- Carries a mains filter, a contactor and a 24 V supply under a hoist's motor, 0.66 kg in all.
- Datum: motor axis along y; z up.
- Hoist frame: face at y = 98, M6 threads at x = ±84, z = −42.
- Reducer: flange 146 mm across to y = 110; screw heads to y = 118 on a 130 mm circle, one straight below the axis. Behind it, a body 112 mm across and a motor 110 mm square.
- Cover: end wall's inner face at y = 410; an M5 screw comes through at x = −78, z = −86 and needs a thread.
- Filter, 46 × 62 mm: two M4, 74 mm apart.
- Contactor, 45 × 50 mm: two M4, 34 × 62 mm apart diagonally.
- Supply, 82 × 99 mm: four M3 threads in its base, 62 × 74 mm apart.
- 150 a year.

The units are light; the difficulty is the room round reducer and motor. A shelf of 3 mm galvanised sheet, laser-cut and folded twice, fits beneath them. Its upper face lies at z = −60, 4 mm below the reducer's body and 5 mm below the motor.

At the frame the sheet folds up into two feet with 6.6 mm holes. The gap between them is 136 mm wide and clears the reducer's flange. It runs on into the shelf to y = 124, past the screw heads.

At the far end a tab folds down to meet the cover. Its M5 thread takes the cover's screw, which also steadies the shelf's free end.

Filter and contactor sit side by side near the frame, the supply behind them, all hanging below. Tapped M4 holes in the sheet replace loose nuts. The supply is screwed from above through 3.4 mm holes.

The model, in CadQuery:

```python
"""Supply tray."""

import cadquery as cq

FACE_Y = 98
COVER_T = 3
LONG_END = 413
LONG_SCREWS = [(-78, 86), (-78, -86)]
TRAY_T, TRAY_Z, TRAY_HALF, TRAY_FOOT, TRAY_NOTCH, TRAY_TAB, TRAY_SCREWS = 3, 60, 98, 29, 68, 38, [(84, 42), (-84, 42)]
FILTER_AT = (-66, 190)
FILTER_HOLES = [(0, -37), (0, 37)]
CONTACTOR_AT = (-12, 190)
CONTACTOR_HOLES = [(-17, -31), (17, 31)]
SUPPLY_AT = (-45, 325)
SUPPLY_HOLES = [(x, y) for x in (-31, 31) for y in (-37, 37)]

SHELF_Z, TAB_Y = TRAY_Z + TRAY_T, LONG_END - COVER_T


def on_shelf(at, holes):
    return [(at[0] + x, at[1] + y) for x, y in holes]


def tray_blank(side):
    """A shelf beside the motor: two feet on the frame, and a tab for the long cover's end screw."""
    t, x = TRAY_T, LONG_SCREWS[0][0]
    line = [
        (FACE_Y, TRAY_Z - TRAY_FOOT),
        (FACE_Y + t, TRAY_Z - TRAY_FOOT),
        (FACE_Y + t, TRAY_Z),
        (TAB_Y, TRAY_Z),
        (TAB_Y, TRAY_Z + TRAY_TAB),
        (TAB_Y - t, TRAY_Z + TRAY_TAB),
        (TAB_Y - t, SHELF_Z),
        (FACE_Y, SHELF_Z),
    ]

    def bend(y, z):
        return cq.selectors.NearestToPointSelector((0, y, side * z))

    strip = (
        cq.Workplane("YZ")
        .polyline([(y, side * z) for y, z in line])
        .close()
        .extrude(TRAY_HALF, both=True)
        .edges(bend(FACE_Y + t, TRAY_Z) + bend(TAB_Y - t, SHELF_Z))
        .fillet(t)
        .edges(bend(FACE_Y, SHELF_Z) + bend(TAB_Y, TRAY_Z))
        .fillet(2 * t)
    )

    notch = [(-TRAY_NOTCH, 0), (-TRAY_NOTCH, FACE_Y + 14), (20 - TRAY_NOTCH, FACE_Y + 26), (TRAY_NOTCH - 20, FACE_Y + 26), (TRAY_NOTCH, FACE_Y + 14), (TRAY_NOTCH, 0)]
    outline = (
        cq.Workplane("XY")
        .polyline([*notch, (TRAY_HALF, 0), (TRAY_HALF, FACE_Y + 27), (64, 325), (20, TAB_Y - 32), (x + 24, TAB_Y - 14), (x + 24, TAB_Y + 1), (x - 8, TAB_Y + 1), (x - 8, TAB_Y - 14),
                   (-TRAY_HALF, TAB_Y - 34), (-TRAY_HALF, 0)])
        .close()
        .extrude(200, both=True)
    )
    foot_holes = (
        cq.Workplane("XZ", origin=(0, FACE_Y, 0))
        .pushPoints([(x, side * z) for x, z in TRAY_SCREWS])
        .circle(6.6 / 2)
        .extrude(-t)
    )
    return strip.intersect(outline).cut(foot_holes)


tab_x, tab_z = LONG_SCREWS[0]
tab_hole = cq.Workplane("XZ", origin=(0, TAB_Y, 0)).center(tab_x, -tab_z).circle(5 / 2).extrude(TRAY_T)

shelf = cq.Workplane("XY", origin=(0, 0, -SHELF_Z))
unit_holes = (
    shelf.pushPoints(on_shelf(FILTER_AT, FILTER_HOLES) + on_shelf(CONTACTOR_AT, CONTACTOR_HOLES))
    .circle(4 / 2)
    .extrude(TRAY_T)
)
supply_holes = (
    cq.Workplane("XY", origin=(0, 0, -SHELF_Z))
    .pushPoints(on_shelf(SUPPLY_AT, SUPPLY_HOLES))
    .circle(3.4 / 2)
    .extrude(TRAY_T)
)

result = tray_blank(-1).cut(tab_hole).cut(unit_holes).cut(supply_holes)
```
